Inside a mower's sealed box, the electronics sit above the battery and must lift out as one unit. Design their carrier. x is from the box's middle, y rearward from the drive axle.

- Four M4 pillars hold it at x ±181, y 42 and 108. Its underside is 7.5 mm above the battery.
- Circuit board, 250 × 128 mm, on M3 points at x −170, −50, 70 and y −5, 113.
- Computer, 80 × 116 mm, on M3 points at x 100, 164 and y 1, 107.
- A foam pad under it, 180 × 60 mm, holds the battery down and pushes up with 108 N.
- Box inside: x ±218, y −52 to 132. Cables need 30 mm free in front and 25 mm at each end.
- Vibration from driving over turf.
- 1,200 a year.

The boards need a flat, stiff plate with holes in exact places. Laser-cut 5052 sheet, 2.5 mm thick and bent twice, gives that without a tool.

The tray is 376 mm long and 144.5 wide, so the cable space in front and at the ends stays free. The pillar holes lie just beyond the outer ends of the circuit board and the computer. Their screws can be reached with everything mounted, and the unit lifts out whole. Ten 4.2 mm holes take pressed-in standoffs, so no loose nuts can fall on the battery.

The foam's 108 N bends the tray over a span of 362 mm. Taken as a load in the middle, it would lift a flat sheet by about 8 mm. Lips along the front and rear edges, 16 mm high overall, raise the second moment of area from 190 to about 4,850 mm⁴ and cut that to 0.3 mm.

CAD program (FreeCAD, mm):

```python
"""Tray."""

import FreeCAD as App
import Part
from FreeCAD import Vector

SIDES = (1, -1)  # left, right
PILLARS = [(s * 181, y) for s in SIDES for y in (42, 108)]
TRAY_X = 188
TRAY_Y = (-16, 126)
TRAY_T = 2.5
TRAY_LIP = 16
BOARD_AT = (-50, 54)
BOARD_SCREWS = [(x, y) for x in (-120, 0, 120) for y in (-59, 59)]
COMPUTER_AT = (132, 54)
COMPUTER_SCREWS = [(x, y) for x in (-32, 32) for y in (-53, 53)]


def rounded(x, y, z, r):
    """A box from -x to x and between the pairs y and z, its two lower long edges rounded."""
    box = Part.makeBox(2 * x, y[1] - y[0], z[1] - z[0], Vector(-x, y[0], z[0]))
    edges = [e for e in box.Edges if abs(e.CenterOfMass.x) < 1e-6 and abs(e.CenterOfMass.z - z[0]) < 1e-6]
    return box.makeFillet(r, edges)


def holes(points, d):
    """Cylinders to be cut from the floor as holes."""
    return [Part.makeCylinder(d / 2, TRAY_T + 2, Vector(x, y, -1)) for x, y in points]


TRAY_STANDOFFS = [(BOARD_AT[0] + x, BOARD_AT[1] + y) for x, y in BOARD_SCREWS] + [(COMPUTER_AT[0] + x, COMPUTER_AT[1] + y) for x, y in COMPUTER_SCREWS]

# TRAY_Y runs along the middle of the sheet
outside = rounded(TRAY_X, (TRAY_Y[0] - TRAY_T / 2, TRAY_Y[1] + TRAY_T / 2), (0, TRAY_LIP), 2 * TRAY_T)
inside = rounded(TRAY_X + 1, (TRAY_Y[0] + TRAY_T / 2, TRAY_Y[1] - TRAY_T / 2), (TRAY_T, TRAY_LIP + 1), TRAY_T)
p = outside.cut(inside)
p = p.cut(holes(PILLARS, 4.8) + holes(TRAY_STANDOFFS, 4.2))

result = p
Part.show(result)
```
